A metre-wide plastering blade of 2 mm stainless sheet is too limp alone. Design the member that stiffens it from behind.

Datum: the blade's pivot axis at mid-width; heights upward.

- The blade's back is 23 mm in front of the axis. The member is welded to it.
- Pivot ears, welded on, have inner faces at x ±480.
- The member's rear face must lie 12 mm behind the axis. Rubber stops meet it there at x ±466, heights 111 to 137. Two 6 mm arms are welded to it at x ±405.5.
- Three vibrators at x 0 and ±280, height 91: feet 98 mm high, four M6 screws each, 40 mm across by 82 up. Nothing is reachable from inside.
- M5 threads for an earth and a cable clip at x 100 and 170, height 74.
- Push of the mortar: 600 N, spread over the width. Bow under 0.5 mm.
- Wet mortar.

A channel welded open side to the blade makes a closed box, stiff in both bending and twist. The arms turn the blade near its ends, so twist matters too. It is folded from 2 mm 304, like the blade, which suits welding and wet mortar.

The box is 35 mm deep, from the rear face to the blade's back, and 960 mm long, from ear to ear. Its height of 112 mm leaves a flat of 104 mm between the bends for the 98 mm vibrator feet, and reaches past the rubber stops. With about 149,000 mm⁴, 600 N bows it 5 × 600 × 960³ / (384 × 193,000 × 149,000) = 0.24 mm.

Once welded, the inside is shut. So the twelve vibrator screws go into blind rivet nuts, in 9 mm holes countersunk so that their heads lie nearly flush. These are drilled after folding. Two 6.4 mm holes take clinched M5 nuts.

CAD program (CadQuery, mm):

```python
"""Trowel stiffener."""

import cadquery as cq

SIDES = (-1, 1)
THICK = 8
CLINCH_HOLE = 6.4  # M5 clinch nuts
RIVET_NUT_D = 9
RIVET_NUT_HEAD = 0.5
HEAD_HALF = 500
HEAD_BEAM_L = 2 * (HEAD_HALF - THICK)
FACE_Y = 415
TROWEL_T = 2
PIVOT = (390, 294)
TROWEL_BACK = FACE_Y - TROWEL_T - PIVOT[0]
PIVOT_SLEEVE = (14, 16)
EAR_X = (HEAD_BEAM_L - PIVOT_SLEEVE[1]) / 2
VIBRATOR_X = (-280, 0, 280)
VIBRATOR_UP = 91
VIBRATOR_BOLTS = (40, 82)
STIFFENER_H, STIFFENER_BACK = 112, -12  # with the blade it makes a closed box from ear to ear
CLIP_SCREWS = [(100, 74), (170, 74)]


def corners(width, height):
    return [(a * width / 2, b * height / 2) for a in SIDES for b in SIDES]


VIBRATOR_SCREWS = [(x + u, VIBRATOR_UP + v) for x in VIBRATOR_X for u, v in corners(*VIBRATOR_BOLTS)]


def block(back, height, radius):
    """A bar from ear to ear, open to the blade, with its two back edges rounded."""
    return (
        cq.Workplane("XY", origin=(0, back, VIBRATOR_UP))
        .box(2 * EAR_X - THICK, TROWEL_BACK - back, height, centered=(True, False, True))
        .edges("|X and <Y")
        .fillet(radius)
    )


channel = block(STIFFENER_BACK, STIFFENER_H, 2 * TROWEL_T).cut(
    block(STIFFENER_BACK + TROWEL_T, STIFFENER_H - 2 * TROWEL_T, TROWEL_T)
)
channel = (
    channel.copyWorkplane(cq.Workplane("XZ", origin=(0, STIFFENER_BACK, 0)))
    .pushPoints(CLIP_SCREWS)
    .hole(CLINCH_HOLE, TROWEL_T)
)
channel = (
    channel.copyWorkplane(cq.Workplane("XZ", origin=(0, STIFFENER_BACK, 0)))
    .pushPoints(VIBRATOR_SCREWS)
    .cskHole(RIVET_NUT_D, RIVET_NUT_D + 2 * RIVET_NUT_HEAD, 90, 2 * TROWEL_T)
)

result = channel
```
